- Hangs a measuring camera's head from a shelf. After removal it must return to the same place, or the camera has to be calibrated again.
- Datum: the shelf's underside, on the post's axis; x across, y to the rear.
- Shelf: an M8 screw comes down on the axis; 3.03 mm holes for Ø3 dowels at x ±7.
- Camera's mounting plate: 8 mm thick, M4 threads at x 0, 68 and 86 mm below the shelf. Its rear face is 4 mm in front of the axis, and it begins 59 mm below the shelf.
- The screws are put in from behind.
- Load: about 1 kg, centred some 60 mm from the axis.
- Make 60 a year.

Strength hardly matters at 0.6 N m; position and stiffness do. The post is a 20 mm bar, 96 mm long, in 304 stainless. Its modulus is nearly three times that of aluminium, so the same diameter bends about a third as much when the head is touched.

The top is faced square and tapped M8, 15 mm deep. Two dowels pressed in at 7 mm radius fix the angle, which one screw alone would leave free. The shelf's holes leave them 0.03 mm of play, though, and that lets the post turn by 0.03 / 7 rad, or 0.25°: too much for a measuring camera. So at every fitting, the first included, the post must be held turned clockwise, seen from above, against its dowels while the M8 screw is tightened.

At the lower end a flat is milled 4 mm in front of the axis and 54 mm high. It ends 42 mm below the shelf, above the mounting plate's highest corner. Two cross holes take the M4 screws. They are counterbored from behind, which gives the heads a flat seat on the round bar and leaves 10 mm of metal under them. The M4 screws have 0.5 mm of play in their holes and don't locate the plate, so the head must be taken off at the shelf, together with its post. Once plate and post have been parted, the camera has to be calibrated again. Turning comes first; flat and cross holes follow on the mill.

CAD program (CadQuery, mm):

```python
"""Head post."""

import cadquery as cq

PITCH = {2: 0.4, 2.5: 0.45, 3: 0.5, 4: 0.7, 5: 0.8, 6: 1, 8: 1.25, 10: 1.5}
CLEAR = {2: 2.4, 2.5: 2.9, 3: 3.4, 4: 4.5, 5: 5.5, 6: 6.6, 8: 9, 10: 11}
SINK = {2: 4.4, 3: 6.2, 4: 8.2, 5: 9.5, 6: 11, 8: 14.5}  # counterbores
TIGHT = 0.02
LEAD_IN = 0.5
HEAD_POST_D = 20
HEAD_POST_L = 96
HEAD_POST_FLAT = (4, 54)
HEAD_POST_SCREWS = (10, 28)
HEAD_POST_THREAD = (8, 15)
HEAD_POST_PIN_R = 7
BOTH = (-1, 1)


def tap(work, m, depth):
    """A blind thread, with its core hole two pitches deeper."""
    work = work.pushPoints([(0, 0)]).hole(m, depth)
    return work.pushPoints([(0, 0)]).hole(m - PITCH[m], depth + 2 * PITCH[m])


POST_PINS = [(s * HEAD_POST_PIN_R, 0) for s in BOTH]
POST_HOLES = [(z - HEAD_POST_L, 0) for z in HEAD_POST_SCREWS]

flat = cq.Workplane("XY", origin=(0, -HEAD_POST_D, -HEAD_POST_L)).box(
    2 * HEAD_POST_D, HEAD_POST_D - HEAD_POST_FLAT[0], HEAD_POST_FLAT[1], centered=(True, False, False)
)

post = (
    cq.Workplane("XY")
    .circle(HEAD_POST_D / 2)
    .extrude(-HEAD_POST_L)
    .faces("|Z")
    .edges()
    .chamfer(LEAD_IN)
    .cut(flat)
)
post = tap(post, *HEAD_POST_THREAD)
post = post.pushPoints(POST_PINS).hole(3 - TIGHT, 6.5)

# screws go in from the round back, opposite the flat
back = cq.Workplane("ZX", origin=(0, HEAD_POST_D - HEAD_POST_FLAT[0], 0))
post = (
    post.copyWorkplane(back)
    .pushPoints(POST_HOLES)
    .cboreHole(CLEAR[4], SINK[4], HEAD_POST_D - 10)
)

result = post
```
